A robot car needs grip on vinyl, wood and short carpet from a tyre that puts its axle 32.5 mm above the floor, carries up to 40 N and pulls up to 18.5 N. It goes by hand onto a rigid rim 25 mm wide: from the middle plane, each side has a groove 49.8 mm in diameter between 8.7 and 11.2 mm, with a 52 mm flange outside it and a 51.6 mm ridge inside, and nothing else holds the tyre on. A foam ring 60 mm across and 15 mm wide sits on the rim between the grooves to back the tread. The yearly need is 10,000.

Going on by hand means stretching a 49.6 mm bead over a 52 mm flange, about 5%, which natural rubber does easily. It also grips smooth floors well. Compression moulding suits it: the tyre strips off its core in spite of the hollow inside, and segments form the tread.

Each bead is 3 mm wide for a 2.5 mm groove and 0.2 mm under the groove's diameter, so it wedges in place. A lip covers the flange's edge.

Tread and sidewalls are 2.5 mm thick, and the inside is 60 mm across, so the foam backs the tread directly. Three grooves round the middle, 1 mm wide and 0.8 mm deep, leave 1.7 mm of rubber under them. Each shoulder has fifteen pairs of long and short curved sipes, 1.1 mm deep at most, that give edges on carpet. The tread is crowned by 0.4 mm, so the middle touches first and the car turns more easily.

The part in CadQuery (millimetres):

```python
"""Tyre."""

import cadquery as cq

WHEEL_D = 65
WHEEL_W = 25
FLANGE_D = 52
FLANGE_T = 1.3
BARREL_D = 49.8
BEAD_W = 2.5
TYRE_CROWN, TYRE_SHOULDER_R = 0.4, 2.5
TYRE_WALL = 2.5
TYRE_STRETCH = 0.2
BEAD_SQUEEZE = 0.5
GROOVE_PITCH, GROOVE_W, GROOVE_DEPTH = 3.2, 1, 0.8
SIPE_PAIRS, SIPE_W, SIPE_DEPTH = 15, 0.8, 1.1
LONG_SIPE = ((4.6, 5.2), (7, -1), (11, -3.6))  # across, round
SHORT_SIPE = ((7.4, -1.8), (9.2, -3.2), (11.2, -2.8))


def outline(corners):
    """The face inside corners (u, v) or (u, v, radius)."""
    points = [c[:2] for c in corners]
    face = cq.Sketch().polygon(points + points[:1])
    for c in corners:
        if len(c) == 3:
            corner = cq.selectors.NearestToPointSelector((c[0], c[1], 0))
            face = face.reset().vertices(corner).fillet(c[2])
    return face.reset()


def both_sides(corners):
    """A half section (r, z) closed by its mirror image in z = 0."""
    return list(corners) + [(c[0], -c[1], *c[2:]) for c in reversed(corners) if c[1]]


BEAD_Z = WHEEL_W / 2 - FLANGE_T


def tyre_room():
    """Half of the tyre's inside, from the middle to the bead's toe."""
    tread, wall, toe = WHEEL_D / 2 - TYRE_WALL, WHEEL_W / 2 - TYRE_WALL, BEAD_Z - BEAD_W - BEAD_SQUEEZE
    return [
        (tread, wall, 1.5),
        (FLANGE_D / 2 + 1.6, wall, 1),
        (FLANGE_D / 2 + 0.3, toe, 1),
        ((BARREL_D - TYRE_STRETCH) / 2, toe),
    ]


r, edge, bead, lip = WHEEL_D / 2, WHEEL_W / 2, (BARREL_D - TYRE_STRETCH) / 2, FLANGE_D / 2 + 0.1
section = outline(
    [
        *both_sides(tyre_room()[::-1]),
        *both_sides(
            [
                (bead, -BEAD_Z),
                (lip, -BEAD_Z),
                (lip, -edge, 0.5),
                (r - TYRE_CROWN, -edge, TYRE_SHOULDER_R),
                (r, -LONG_SIPE[0][0]),
            ]
        ),
    ]
)
tyre = cq.Workplane("XZ").placeSketch(section).revolve(360, (0, 0), (0, 1))

groove_r = r - GROOVE_DEPTH + GROOVE_W / 2
for z in (-GROOVE_PITCH, 0, GROOVE_PITCH):
    groove = (
        cq.Workplane("XZ")
        .moveTo(r + 1, z - GROOVE_W / 2)
        .lineTo(r + 1, z + GROOVE_W / 2)
        .lineTo(groove_r, z + GROOVE_W / 2)
        .threePointArc((r - GROOVE_DEPTH, z), (groove_r, z - GROOVE_W / 2))
        .close()
        .revolve(360, (0, 0), (0, 1))
    )
    tyre = tyre.cut(groove)

sipes = []
for start, sipe in enumerate((LONG_SIPE, SHORT_SIPE)):
    for s in (-1, 1):
        points = [(along, s * across) for across, along in sipe]
        slot = (
            cq.Workplane("YZ", origin=(r - SIPE_DEPTH, 0, 0))
            .moveTo(*points[0])
            .threePointArc(points[1], points[2])
            .offset2D(SIPE_W / 2)
            .extrude(2 * SIPE_DEPTH)
        )
        sipes += [
            slot.val().rotate(cq.Vector(0, 0, 0), cq.Vector(0, 0, 1), 180 * k / SIPE_PAIRS)
            for k in range(start, 2 * SIPE_PAIRS, 2)
        ]
tyre = tyre.cut(cq.Workplane(obj=cq.Compound.makeCompound(sipes)))

result = tyre
```
